Two bearing covers of a gear reducer are set to height by a ring under each. Together the rings centre the wheel and preload its taper bearings by 0.03 mm, so each must match its own measured gap, between 0.6 and 1.4 mm and nominally 1, within 0.01.

The ring lies on an octagonal iron seat 118 mm across flats. A 92 mm spigot passes through it, and eight M6 screws on a 104 mm circle clamp it. Oil is sealed further in. Each reducer takes two, so we need 1,200 a year.

The thickness is known only when the reducer is measured, so the ring starts as a blank and is finished to its gap. Laser cutting from DC01 sheet gives the outline without a tool. Grinding both faces then brings it within 0.01 mm.

One solid ring is better here than a stack of foils, which would settle under the screws and lose the 0.03 mm preload.

The bore is 93 mm, so the ring never touches the spigot and can't disturb its centring. The outside is 117 mm, which stays 0.5 mm inside the seat's flats. The screw holes are 7 mm, 0.5 clear all round. That leaves a band 12 mm wide, and the screws press it flat close to each hole.

CAD program (FreeCAD, mm):

```python
"""Output shim."""

import math
import FreeCAD as App
import Part
from FreeCAD import Vector


def cos(degrees):
    return math.cos(math.radians(degrees))


ON_CORNERS = [22.5 + 45 * k for k in range(8)]
COVER_CIRCLE = 104
SHIM_T, SHIM_D, SHIM_BORE, SHIM_HOLE = 1, 117, 93, 7


def circle(d, angles, z=0):
    """Places on a bolt circle."""
    return [Vector(d / 2 * cos(a), d / 2 * cos(a - 90), z) for a in angles]


shim = Part.makeCylinder(SHIM_D / 2, SHIM_T)
bore = Part.makeCylinder(SHIM_BORE / 2, SHIM_T)
holes = [Part.makeCylinder(SHIM_HOLE / 2, SHIM_T, p) for p in circle(COVER_CIRCLE, ON_CORNERS)]

result = shim.cut([bore] + holes)
Part.show(result)
```
